Two idler gears in a microrobot's side wall each need something to turn on: twenty pieces a year. Take the wall's face as zero and measure outward, in mm.

The wall is resin and has a hole 0.5 in diameter, with at least 0.75 of usable depth. The acetal gear has a 0.8 bore and is 0.6 long over its bosses. It wants about 0.03 of end play on each side and must not come off. Its teeth lie from about 0.08 to 0.43, and two meshes load it with at most 0.36 N each.

Space outside is short. A turning wheel disc comes within 0.6 of the pin's axis between 0.70 and 0.95, and the tyre's face begins at 0.95. The gear turns at about 13 rpm with a trace of oil.

A stepped, headed pin does all of this in one piece. It is turned from stainless 303, with spigot, shoulder and journal in one holding so that the gear runs true to the hole.

The spigot is 0.48 mm in diameter and 0.7 long, and is glued in. The shoulder stops on the wall, so the journal's length of 0.66 mm sets the end play without adjustment. The journal measures 0.77 mm in the 0.8 bore.

The head is 1.0 mm across, enough to hold a gear with a 0.8 bore, and passes the wheel disc by 0.1. At 0.15 mm thick it ends at 0.81, 0.14 short of the tyre.

If both tooth forces pull the same way, 0.72 N at 0.29 mm bends the spigot with 32M/πd³ ≈ 19 MPa, little for steel.

The model, in OpenSCAD:

```openscad
// Idler pin.

$fn = 96;

END_PLAY = 0.03; // each side
RUNNING_PLAY = 0.03; // on the diameter
PILOT_PLAY = 0.02; // on the diameter, for the glued spigot in the wall's hole
LEAD_IN = 0.05;
LUG_HOLE = 0.5;
IDLER_BORE = 0.8;
IDLER_LENGTH = 0.6;
IDLER_JOURNAL = IDLER_LENGTH + 2 * END_PLAY;
PIN_HEAD_D = 1.0;
PIN_HEAD_T = 0.15;
PIN_SPIGOT = 0.7;

module pin() {
    journal_r = (IDLER_BORE - RUNNING_PLAY) / 2;
    spigot_r = (LUG_HOLE - PILOT_PLAY) / 2;
    head_r = PIN_HEAD_D / 2;

    // half section, from the spigot's tip up to the head
    rotate_extrude()
        polygon([
            [0, -PIN_SPIGOT],
            [spigot_r - LEAD_IN, -PIN_SPIGOT],
            [spigot_r, -PIN_SPIGOT + LEAD_IN],
            [spigot_r, 0],
            [journal_r, 0],
            [journal_r, IDLER_JOURNAL],
            [head_r, IDLER_JOURNAL],
            [head_r, IDLER_JOURNAL + PIN_HEAD_T],
            [0, IDLER_JOURNAL + PIN_HEAD_T]
        ]);
}

pin();
```
